A rotor arm enters the leading edge of a foam wing through an open notch. This piece closes and reinforces the notch from above. The datum is the arm's axis at its rear end.

- The arm is 26 mm wide and 24 mm high. The wing's leading edge is 29 mm ahead of the datum.
- The wing's upper surface is curved: 9.5 mm above the axis at 17 mm ahead, 14 mm at 2 mm ahead, 17.7 mm at 22 mm aft.
- Rotor blade tips sweep 21.9 mm above the axis at 2 mm ahead. Keep 5 mm clear.
- A piece under the wing sends up two posts, 16 mm to each side and 22 mm aft. They end 3 mm above the axis, and from each a 2.2 mm tapping screw stands out 7.5 mm. The foam has 8.2 mm holes there. The arm is screwed to that piece, and this one is glued to the foam.
- An internal rib takes the 20 N thrust in hover. This piece steadies the arm, spreads clamping load and passes the 20 N forward pull of cruise to the wing.
- 3,000 a year.

The blade tips leave under 8 mm over the foam, and 5 mm of that must stay clear. So the skin over the wing is only 1.2 mm thick, which keeps about 6.5 mm free. Round the arm, where there is more height, it is 1.8 mm.

Glass-filled nylon is stiff enough at that thickness, and injection moulding follows the curved wing surface. The shell is 52 mm wide at the front and narrows to 28 mm behind, so it spreads load on both sides of the notch. A hump wraps the arm with 0.25 mm at each side, which steadies it but lets it slide out. That gap is at the height of the axis; the draft narrows it to under 0.1 mm at the arm's upper corners, and the roof lies on the arm.

Two tapered bosses reach down through the foam to meet the posts from below. The screws then pull plastic against plastic and can't crush the foam. The forward pull comes up through the posts and enters the wing by the glue: 20 N on some 2,000 mm² is only 0.01 N/mm². The pilot holes are 12 mm deep for 7.5 mm of screw, and stay blind, so no hole breaks the top. The bosses are 5.7 mm thick where they meet the 1.2 mm skin, so a shallow sink mark will show over each.

The model, in build123d:

```python
"""Right upper saddle. It is built as the left one and mirrored; the arm's axis then ends at (-217, 262, 81), with y aft and z up."""

import math
from functools import cache
from build123d import *

def slope(degrees):
    return math.tan(math.radians(degrees))


SIDES = (1, -1)  # left, right
DRAFT = 1
PILOT = 1.7  # for the 2.2 tapping screws
WING_Z, WING_THICK, EDGE = 70, 0.117, 3.2
WING_LE, LE_SWEEP, WING_TE, TE_SWEEP = 216.5, slope(4.3), 510, slope(-7.6)
WING_PANEL_END = 560
UPPER = [(100, 0), (85, 0.34), (70, 0.63), (50, 0.9), (30, 1), (18, 0.955), (10, 0.835), (5, 0.7), (1.25, 0.53), (0, 0.376)]
LOWER = [(1.25, 0.225), (5, 0.105), (10, 0.046), (18, 0.009), (28, 0)]
ARM_X, TILT_Y, TILT_Z = 217, 123, 81
ARM = (26, 24)
ARM_TO = 139
SADDLE_T, SADDLE_FRONT, SADDLE_SCREW, SADDLE_JOINT = 1.8, 226, (16, 284), 84
SADDLE_TOP_T = 1.2  # under the blades' tips
UPPER_SADDLE_PLAN = [(26, 220), (26, 240), (23, 282), (14, 299)]


def block(x0, x1, y0, y1, z0, z1):
    return Solid.make_box(abs(x1 - x0), abs(y1 - y0), abs(z1 - z0), Plane((min(x0, x1), min(y0, y1), min(z0, z1))))


def peg(at, along, d, length, draft=0):
    """A round pin or hole from at; with draft it narrows as it goes."""
    plane = Plane(at, z_dir=along)
    return Solid.make_cone(d / 2, d / 2 - length * slope(draft), length, plane) if draft else Solid.make_cylinder(d / 2, length, plane)


def prism(plane, points, depth, draft=0, both=False, radius=0):
    """An outline on a plane, extruded."""
    with BuildPart() as body:
        with BuildSketch(plane) as outline:
            Polygon(*points, align=None)
            if radius:
                fillet(outline.vertices(), radius)
        extrude(amount=depth, taper=draft, both=both)
    return body.part


def both_sides(half):
    """A plan that is given by its left half."""
    return [*half, *[(-x, y) for x, y in reversed(half)]]


def corners(width, length, x=0, y=0):
    return [(x + a * width / 2, y + b * length / 2) for a, b in ((1, -1), (1, 1), (-1, 1), (-1, -1))]


def upright(plan, z0, z1, draft=0, radius=0):
    return prism(Plane.XY.offset(z0), plan, z1 - z0, draft, radius=radius)


def handed(shape, side):
    return shape if side > 0 else shape.mirror(Plane.YZ)


def lines(points):
    return [Edge.make_line(a, b) for a, b in zip(points, points[1:])]


UP = (0, 0, 1)


def grown(points, by):
    """Points of a section, moved outward."""
    near = [(points[max(k - 1, 0)], points[min(k + 1, len(points) - 1)]) for k in range(len(points))]
    return [(u + by * (b[1] - a[1]) / math.dist(a, b), v - by * (b[0] - a[0]) / math.dist(a, b)) for (u, v), (a, b) in zip(points, near)]


def wing_row(x):
    front, back = WING_LE + LE_SWEEP * x, WING_TE + TE_SWEEP * x
    return x, front, back, WING_Z, WING_THICK * (back - front)


def aerofoil(x, front, back, bottom, thick, grow=0):
    shape = [(front + (back - front) * c / 100, bottom + thick * h + EDGE * c / 100) for c, h in UPPER] + [(front + (back - front) * c / 100, bottom + thick * h) for c, h in LOWER]
    shape = grown(shape, grow)
    points = [Vector(x, y, z) for y, z in [*shape[:-1], (shape[-1][0], bottom - grow)]]
    steps = [-math.sqrt(c) for c, _ in UPPER] + [math.sqrt(c) for c, _ in LOWER]
    return Wire([Edge.make_spline(points, parameters=steps), *lines([points[-1], Vector(x, points[0].Y, bottom - grow), points[0]])])


@cache
def wing_taper(grow=0):
    return Solid.make_loft([aerofoil(*wing_row(x), grow) for x in (30, WING_PANEL_END)], ruled=True)


def saddle_hump(grow=0):
    """Round the arm where it enters the wing."""
    return prism(Plane.XY.offset(TILT_Z), corners(ARM[0] + 0.5 + 2 * grow, 100, ARM_X, TILT_Y + ARM_TO + 0.3 + grow - 50), ARM[1] / 2 + grow, DRAFT, both=True)


def saddle_shell(plan, thick, z0, z1):
    with BuildPart() as shell:
        add(wing_taper(thick) & block(ARM_X - 40, ARM_X + 40, 200, 320, 0, 200))
        add(saddle_hump(SADDLE_T))
        add(upright([(ARM_X + x, y) for x, y in both_sides(plan)], z0, z1), mode=Mode.INTERSECT)
        add(block(0, 400, 0, SADDLE_FRONT, 0, 200), mode=Mode.SUBTRACT)
        add([wing_taper(), saddle_hump()], mode=Mode.SUBTRACT)
    return shell.part


side = -1

with BuildPart() as saddle:
    add(saddle_shell(UPPER_SADDLE_PLAN, SADDLE_TOP_T, TILT_Z, 120))
    for way in SIDES:
        at = (ARM_X + way * SADDLE_SCREW[0], SADDLE_SCREW[1], SADDLE_JOINT)
        add(peg(at, UP, 5.2, 25, -DRAFT) & wing_taper(SADDLE_T / 2))
        add(peg(at, UP, PILOT + 0.1, 12, DRAFT / 2), mode=Mode.SUBTRACT)

result = handed(saddle.part, side)
```
